- Outer roof of a spraying drone's canopy; it also houses the satellite antenna with its compass. Datum: canopy centre line; y rearward, z = 0 on the ridge at y = 100.
- The canopy's top surface runs through (y, z) = (-195, -65), (-125, -19), (100, 0) and (215, -34). The crown is flat to x = ±79.
- Fixing points: M3 threads on the centre line at y = -114 and 196, 1.5 mm below the surface.
- Antenna: 34 mm across, 12 mm high, at y = 157, facing the sky through plastic only. Keep it at least 12 mm above the canopy, away from power leads. Its lead drops through a 14.4 mm hole there.
- Sun, rain, pesticide, hands.
- 600 a year, in a colour of its own.

The panel must pass radio signals and keep its colour outdoors, so it is ASA, coloured in the pellet. Moulding gives the folded underside that lies on the canopy's three slopes.

The shell is 2 mm thick, 398 mm long and up to 150 mm wide, just inside the crown's edges. A hollow rib, 19 mm wide and 4 mm high, runs along the crown and stiffens it.

At the rear a hump rises to z = 17. The antenna is bonded under its top, which puts the middle of the antenna's lower face about 20 mm above the canopy, and its front edge nearly 15 mm. The hump's flanks slope at 45 degrees, so that it leaves the mould without slides, and inside corners have 1 mm radii.

Two screws on the centre line are enough: they stand 310 mm apart, which keeps the panel from turning, and its width on the crown keeps it from rocking. The front one passes a 3.4 mm hole, and the rear one a slot along y, 3.4 mm wide and 5 mm long, each in a thickened round seat that stands 2 mm proud of the shell.

Two round holes would let the pitches of panel and canopy differ by only 0.4 mm. If each moulding strays by 0.1%, they differ by 0.6 mm, and a panel 10 K warmer than the canopy adds 0.3 mm. With the slot they may differ by 1.2 mm.

The part in CadQuery (millimetres):

```python
"""Roof panel. x and y are the brief's; the brief's z = 0 lies at z = 581 here."""

import math
import cadquery as cq

CLEAR = {3: 3.4, 4: 4.5, 5: 5.5}
PANEL_T = 2
PANEL_CORNER = 1
NOSE_Y, NOSE_Z, BROW_Z = -195, 455, 516
CROWN_FRONT, CROWN_REAR, TAIL = (-125, 562), (100, 581), (215, 547)  # y, z
PANEL_EDGE = [(52, -192, 4), (75, -148, 20), (73, CROWN_REAR[0], 3), (56, 106, 3), (68, 186, 6), (14, 206, 6)]  # right half
PANEL_SCREWS, PANEL_SEAT_H = (-114, 196), 5.5
REAR_SLOT = (5, CLEAR[3])  # along y, and across; takes up the mouldings' shrinkage and warmth
RIB_Y, RIB_W, RIB_H = (-106, 82), 19, 4
HUMP_Y, HUMP_HALF, HUMP_Z, HUMP_FLANK = (138, 176), 21, 598, 45
UP = (0, 0, 1)


def tan(degrees):
    return math.tan(math.radians(degrees))


def both_halves(points):
    return [*points, *((-x, *rest) for x, *rest in reversed(points))]


def drafted(x0, x1, half, radius, z0, z1, draft):
    """A rounded oblong that narrows from z0 to z1."""
    lean = abs(z1 - z0) * tan(draft)
    start = cq.Sketch().rect(x1 - x0, 2 * half).vertices().fillet(radius)
    end = cq.Sketch().rect(x1 - x0 - 2 * lean, 2 * (half - lean)).vertices().fillet(radius)
    return (
        cq.Workplane("XY", origin=((x0 + x1) / 2, 0, z0))
        .placeSketch(start, end.moved(cq.Location((0, 0, z1 - z0))))
        .loft()
    )


def facet(a, b, c):
    """The plane through three corners, facing out of the canopy."""
    a, b, c = cq.Vector(*a), cq.Vector(*b), cq.Vector(*c)
    normal = (b - a).cross(c - a)
    if normal.dot(a - cq.Vector(0, 0, NOSE_Z)) <= 0:
        normal = normal * -1
    return cq.Plane(a, b - a, normal)


def spine(a, b):
    """The plane across the canopy through two points (y, z)."""
    return facet((0, *a), (1, *a), (0, *b))


BROW_FACE, CROWN_FACE, TAIL_FACE = spine((NOSE_Y, BROW_Z), CROWN_FRONT), spine(CROWN_FRONT, CROWN_REAR), spine(CROWN_REAR, TAIL)


def roof_z(y):
    """Height of the canopy's top on its centre line."""
    (y0, z0), (y1, z1) = (CROWN_FRONT, CROWN_REAR) if y < CROWN_REAR[0] else (CROWN_REAR, TAIL)
    return z0 + (z1 - z0) * (y - y0) / (y1 - y0)


def faceted(planes, inset, bottom):
    body = cq.Workplane("XY", origin=(0, 0, bottom)).rect(500, 500).extrude(HUMP_Z + 20 - bottom)
    for plane in planes:
        body = body.cut(cq.Workplane(plane).workplane(offset=-inset).rect(2000, 2000).extrude(1000))
    return body


PANEL_SEATS = [(0, y, roof_z(y) - 1.5) for y in PANEL_SCREWS]
BOSS_D = 8


def hump(inset):
    front, rear = HUMP_Y
    top = spine((front, HUMP_Z), (rear, HUMP_Z))
    flanks = [
        facet(
            (side * HUMP_HALF, front, HUMP_Z),
            (side * HUMP_HALF, rear, HUMP_Z),
            (side * (HUMP_HALF + 10 * tan(HUMP_FLANK)), front, HUMP_Z - 10),
        )
        for side in (1, -1)
    ]
    ends = [spine((CROWN_REAR[0], CROWN_REAR[1] + PANEL_T - 0.5), (front, HUMP_Z)), spine((rear, HUMP_Z), (rear + 7, TAIL[1]))]
    body = faceted([top, *flanks, *ends], inset, TAIL[1] - 5)
    return body.edges("not <Z").fillet(PANEL_CORNER + PANEL_T - inset)


def rib(inset):
    slope = roof_z(1) - roof_z(0)
    along = cq.Plane((0, 0, roof_z(0) + PANEL_T), (0, 1, slope), (0, -slope, 1))
    body = (
        drafted(RIB_Y[0] + inset, RIB_Y[1] - inset, RIB_W / 2 + 1 - inset, 3, -3, RIB_H - inset, 15)
        .faces(">Z")
        .edges()
        .fillet(PANEL_CORNER + (PANEL_T - inset) / 2)
    )
    return cq.Workplane(obj=body.val().moved(along.location))


def panel_outside():
    """The roof panel's top, filled down to the canopy's nose."""
    panel = faceted([BROW_FACE, CROWN_FACE, TAIL_FACE], -PANEL_T, NOSE_Z)
    for swelling, face in ((rib(0), CROWN_FACE), (hump(0), TAIL_FACE)):
        # the swelling's foot, where it meets the roof
        panel = (
            panel.union(swelling)
            .edges()
            .filter(
                lambda e: abs(e.startPoint().x) < 100
                and abs((e.Center() - face.origin).dot(face.zDir) - PANEL_T) < 0.001
            )
            .fillet(PANEL_CORNER)
        )
    for x, y, z in PANEL_SEATS:
        r, length = BOSS_D / 2 + 1, 3 + PANEL_SEAT_H
        seat = cq.Solid.makeCone(r, r - length * tan(3), length, cq.Vector(x, y, z - 3), cq.Vector(*UP))
        panel = panel.union(cq.Workplane(obj=seat))

    corners = both_halves(PANEL_EDGE)
    outline = (
        cq.Workplane("XY", origin=(0, 0, NOSE_Z))
        .polyline([(x, y) for x, y, _ in corners])
        .close()
        .extrude(HUMP_Z)
    )
    for x, y, radius in corners:
        outline = outline.edges(cq.selectors.NearestToPointSelector((x, y, NOSE_Z + HUMP_Z / 2))).fillet(radius)
    return panel.intersect(outline)


front, rear = PANEL_SEATS
panel = (
    panel_outside()
    .cut(faceted([BROW_FACE, CROWN_FACE, TAIL_FACE], 0, NOSE_Z - 1))
    .cut(rib(PANEL_T))
    .cut(hump(PANEL_T))
    .cut(cq.Workplane("XY", origin=(front[0], front[1], front[2] - 3)).circle(CLEAR[3] / 2).extrude(10))
    .cut(cq.Workplane("XY", origin=(rear[0], rear[1], rear[2] - 3)).slot2D(*REAR_SLOT, 90).extrude(10))
)

result = panel
```
